The frame is the body of a 24-port patch panel, mounted by M6 screws on 465.1 x 31.75 mm in a 19 inch rack that allows 482.6 mm of width, 44.45 mm of height and 450 mm behind the posts. From the centre of its front, four rows of jack noses, each row 92.6 x 16.9 mm, show on a 108.5 mm pitch, 2.5 mm below centre, with shoulders bearing from behind; four covers, 40.6 mm high but for a 43.5 mm rim at the rear and 41.1 mm over a small land behind each barb, have snap barbs 8.6 mm wide, 28.5 mm either side of each row's middle, top and bottom, reaching 21.35 mm from centre, their square backs 10.04 mm behind the front. A cable bar's two arms (inner faces 218.1 mm from centre, lugs 2.4 mm long and 43.5 mm high overall) must snap on 1.5 mm deep from behind; the tool strikes forward with 130 N behind any port, and 100,000 frames are needed a year.

A blow at mid-span gives 130 x 465 / 4 = 15,100 Nmm, far too much for a flat face with four windows. I fold a flange 17.3 mm deep along each long edge, which brings the stress to about 84 MPa in 1.2 mm DC01 steel. Near an end, the blow bends the flat ear to about 190 MPa, which needs a test.

One progressive die pierces and bends it, and a black powder coat follows. 

The windows are 93.25 x 17.4 mm, a little over the rows of noses, and leave metal above and below for the shoulders. Sixteen flange slots, 9 x 4 mm, take the barbs; their rear edges stand 10.2 mm behind the front, just clear of the barbs' backs.

At each end the flange is cut back to 218 mm for the lugs, then reaches out to 219.6 mm as a hook. Its rear corner slopes in by 2.2 mm to spread the arm as it arrives.

The part in FreeCAD (millimetres):

```python
"""Frame."""

import math

import FreeCAD as App
import Part
from FreeCAD import Vector

SHEET = 1.2
BEND_R = 0.8
PLAY = 0.25
WIDTH, HEIGHT, EAR_R = 482.6, 43.5, 2.5            # 1U high once it is coated
RACK_X, RACK_Z, RACK_SLOT = 465.1, 31.75, (10.3, 7)
FLANGE_X, FLANGE_DEPTH = 219.6, 17.3
RAMP, RAMP_R = (2.2, 3.5), 4                     # the flanges' rear corners spread the arms
NOTCH_X, NOTCH_DEPTH = 218, 4.3                  # seats of the arms' lugs
EAR_X, RELIEF = 220.2, 2.6                       # the relief reaches past the bend
CATCH, CATCH_PITCH, CATCH_Y = (9, 4), 57, 8.2    # slots for the covers' barbs
GROUPS, GROUP_PITCH, PORTS, PORT_PITCH = 4, 108.5, 6, 15.5
FLOOR = 15.4
NOSE_LOW = -4.6
NOSE_HIGH = 12.3

X, Y, Z = Vector(1, 0, 0), Vector(0, 1, 0), Vector(0, 0, 1)


def spaced(count, pitch):
    return [(i - (count - 1) / 2) * pitch for i in range(count)]


MID, BEND_OUT = HEIGHT / 2, SHEET + BEND_R
GROUP_XS = spaced(GROUPS, GROUP_PITCH)


def symmetric(half):
    """Corners of the +x half, followed by their mirror image."""
    return half + [(-x, y) for x, y in reversed(half)]


def polygon_face(points):
    return Part.Face(Part.makePolygon(points + points[:1]))


def edges_along(shape, axis, where=lambda centre: True):
    """The edges parallel to the axis whose centres pass the test."""
    found = []
    for edge in shape.Edges:
        start, end = edge.Vertexes[0].Point, edge.Vertexes[-1].Point
        if (end - start).cross(axis).Length < 1e-6 and where(edge.CenterOfMass):
            found.append(edge)
    return found


def bend_section(y, z):
    """The section of the square bend in the sheet, around its centre."""
    diagonal = math.sqrt(0.5)
    outer_top, outer_front = Vector(0, y, z + BEND_OUT), Vector(0, y - BEND_OUT, z)
    inner_top, inner_front = Vector(0, y, z + BEND_R), Vector(0, y - BEND_R, z)
    outer_mid = Vector(0, y - BEND_OUT * diagonal, z + BEND_OUT * diagonal)
    inner_mid = Vector(0, y - BEND_R * diagonal, z + BEND_R * diagonal)
    return Part.Face(Part.Wire([
        Part.Arc(outer_top, outer_mid, outer_front).toShape(),
        Part.LineSegment(outer_front, inner_front).toShape(),
        Part.Arc(inner_front, inner_mid, inner_top).toShape(),
        Part.LineSegment(inner_top, outer_top).toShape(),
    ]))


def rack_slot(x, z):
    length, width = RACK_SLOT
    r = width / 2
    left, right = x - length / 2 + r, x + length / 2 - r
    outline = Part.Wire([
        Part.LineSegment(Vector(left, 0, z + r), Vector(right, 0, z + r)).toShape(),
        Part.Arc(Vector(right, 0, z + r), Vector(right + r, 0, z), Vector(right, 0, z - r)).toShape(),
        Part.LineSegment(Vector(right, 0, z - r), Vector(left, 0, z - r)).toShape(),
        Part.Arc(Vector(left, 0, z - r), Vector(left - r, 0, z), Vector(left, 0, z + r)).toShape(),
    ])
    return Part.Face(outline).extrude(Y * SHEET)


FLANGE_ROOT = MID - BEND_OUT
EAR = [(NOTCH_X, FLANGE_ROOT), (NOTCH_X, MID - RELIEF), (EAR_X, MID - RELIEF), (EAR_X, MID), (WIDTH / 2, MID)]
FLANGE_END = [(NOTCH_X, BEND_OUT), (NOTCH_X, NOTCH_DEPTH), (FLANGE_X, NOTCH_DEPTH),
              (FLANGE_X, FLANGE_DEPTH - RAMP[1]), (FLANGE_X - RAMP[0], FLANGE_DEPTH)]
PORT_WINDOW = (PORTS * PORT_PITCH + PLAY, NOSE_HIGH - NOSE_LOW + 2 * PLAY)
PORT_WINDOW_Z = FLOOR + (NOSE_LOW + NOSE_HIGH) / 2 - MID

# top flange with its catch slots and its bend
catches = []
for x in GROUP_XS:
    for dx in spaced(2, CATCH_PITCH):
        corner = Vector(x + dx - CATCH[0] / 2, CATCH_Y - CATCH[1] / 2, MID - SHEET)
        catch = Part.makeBox(CATCH[0], CATCH[1], SHEET, corner)
        catches.append(catch.makeFillet(0.3, edges_along(catch, Z)))

flange = polygon_face([Vector(x, y, MID - SHEET) for x, y in symmetric(FLANGE_END)]).extrude(Z * SHEET)
flange = flange.makeFillet(
    RAMP_R, edges_along(flange, Z, lambda c: abs(c.y - (FLANGE_DEPTH - RAMP[1])) < 0.01))
flange = flange.makeFillet(SHEET, edges_along(flange, Z, lambda c: abs(c.y - FLANGE_DEPTH) < 0.01))
bend = bend_section(BEND_OUT, FLANGE_ROOT).translated(X * -NOTCH_X).extrude(X * (2 * NOTCH_X))
flange = flange.cut(catches).fuse(bend)

# front plate with its ears
rack_slots = [rack_slot(x, z) for x in spaced(2, RACK_X) for z in spaced(2, RACK_Z)]
port_windows = [
    Part.makeBox(PORT_WINDOW[0], SHEET, PORT_WINDOW[1],
                 Vector(x - PORT_WINDOW[0] / 2, 0, PORT_WINDOW_Z - PORT_WINDOW[1] / 2))
    for x in GROUP_XS
]
outline = symmetric([(x, -z) for x, z in EAR] + EAR[::-1])
plate = polygon_face([Vector(x, 0, z) for x, z in outline]).extrude(Y * SHEET)
plate = plate.makeFillet(0.5, edges_along(plate, Y, lambda c: abs(abs(c.z) - (MID - RELIEF)) < 0.01))
plate = plate.makeFillet(
    0.6, edges_along(plate, Y, lambda c: abs(abs(c.z) - MID) < 0.01 and abs(c.x) < EAR_X + 1))
plate = plate.makeFillet(EAR_R, edges_along(plate, Y, lambda c: abs(abs(c.x) - WIDTH / 2) < 0.01))
plate = plate.cut(rack_slots + port_windows)

result = plate.multiFuse([flange, flange.mirror(Vector(0, 0, 0), Z)]).removeSplitter()
Part.show(result)
```
